- **Job:** keep a ratchet pawl pressed on its wheel with 0.5 to 1.5 N at the pawl's end, 23 mm from the pivot.
- **Datum:** pivot axis; x along the pawl to its end, y away from the ratchet; z = 0 at the shoulder of the pivot post, with the pawl on the minus side.
- **Post:** 8.4 mm across at z 0, 8.0 at z -5.6.
- **Pawl:** 2 mm thick, z -5.7 to -7.7. Its back edge is straight, at y 6, from the pivot to x 20.
- **Fixed peg:** 3 mm across, centred at x -10, y -6.7, for the other end.
- **Motion:** the pawl lifts about 6 degrees, 15 times a sale, for 50,000 sales.
- **Surroundings:** greased, indoors.
- **Need:** 20,000 a year.

The post runs through the middle and the pawl swings about it, so a torsion spring around the post fits the space. It is made of 0.7 mm spring steel wire and has, once fitted, 4.1 turns at 9.6 mm mean diameter. That leaves 8.9 mm inside, 0.5 mm over the post at its thickest. At 0.9 mm pitch the coils take 4.4 mm of the 5.7 mm between shoulder and pawl.

A 12 mm straight tail bears on the peg. The other end runs out 12 mm and bends 2.8 mm toward the pawl as a hook over its back edge.

The spring is wound up 55 degrees (0.96 rad) as it is fitted. The program draws it in that state, and a spring coiled to the drawn shape would not press on the pawl at all. It must be coiled with 55 degrees less, which is 3.99 turns at 9.97 mm mean diameter, so that its free arm stands 55 degrees nearer the ratchet. The torque is 206,000 x 0.7⁴ x 0.96 / (64 x 9.6 x 4.14) = 19 N mm, or 0.8 N at the pawl's end. The wire then carries about 555 MPa in bending. The 6 degree lift adds only a ninth, so the force stays nearly even.

The part in FreeCAD (millimetres):

```python
"""Pawl spring, drawn as fitted.

The origin is on the pivot axis, 15.5 mm above the post's shoulder, and the pawl lies below.
X points toward the ratchet, and Y along the pawl to its end. Only PAWL keeps the brief's x and y.
"""

from math import cos, radians, sin

import FreeCAD as App
import Part
from FreeCAD import Vector

PAWL = [(-6, -6, 5.9), (4, -6, 4), (12, 1.6, 6), (17.6, 2.9, 3), (23.1, -0.33, 0.5), (22, 6, 2.5), (-6, 6, 5.9)]
COIL_WIRE, COIL_R, COIL_PITCH, COIL_ANGLE = 0.7, 4.8, 0.9, 1490  # pawl spring
COIL_Z, COIL_TAIL, COIL_HOOK, COIL_BEND, COIL_TURN = -16.5, 12, 2.8, 1, -90


def coil_arm():
    """The straight of the pawl spring's arm, which hooks over the pawl's back."""
    way = radians(90 + COIL_TURN + COIL_ANGLE)
    return (PAWL[-1][1] + COIL_WIRE / 2 + COIL_R * cos(way)) / sin(way) - COIL_BEND


def pawl_spring_path():
    """Tail, coils, arm and hook; the pawl winds it up as it lifts."""
    helix = Part.makeHelix(COIL_PITCH, COIL_PITCH * COIL_ANGLE / 360, COIL_R, 0, True)
    helix.Placement = App.Placement(Vector(0, 0, COIL_Z), App.Rotation(Vector(1, 0, 0), 180))
    coil = helix.Edges[0]
    start, end = coil.Vertexes[0].Point, coil.Vertexes[-1].Point

    up = Vector(0, 0, 1)
    along = Vector(-sin(radians(COIL_ANGLE)), cos(radians(COIL_ANGLE)), 0)
    corner = end + along * (coil_arm() + COIL_BEND)
    bend_start = corner - along * COIL_BEND
    bend_middle = corner - (along + up) * (COIL_BEND * (1 - cos(radians(45))))
    bend_end = corner - up * COIL_BEND
    return Part.Wire(
        [
            Part.LineSegment(start - Vector(0, COIL_TAIL, 0), start).toShape(),
            coil,
            Part.LineSegment(end, bend_start).toShape(),
            Part.Arc(bend_start, bend_middle, bend_end).toShape(),
            Part.LineSegment(bend_end, corner - up * COIL_HOOK).toShape(),
        ]
    )


path = pawl_spring_path()
profile = Part.Wire(Part.Circle(Vector(COIL_R, -COIL_TAIL, COIL_Z), Vector(0, 1, 0), COIL_WIRE / 2).toShape())
result = path.makePipeShell([profile], True, False)
Part.show(result)
```
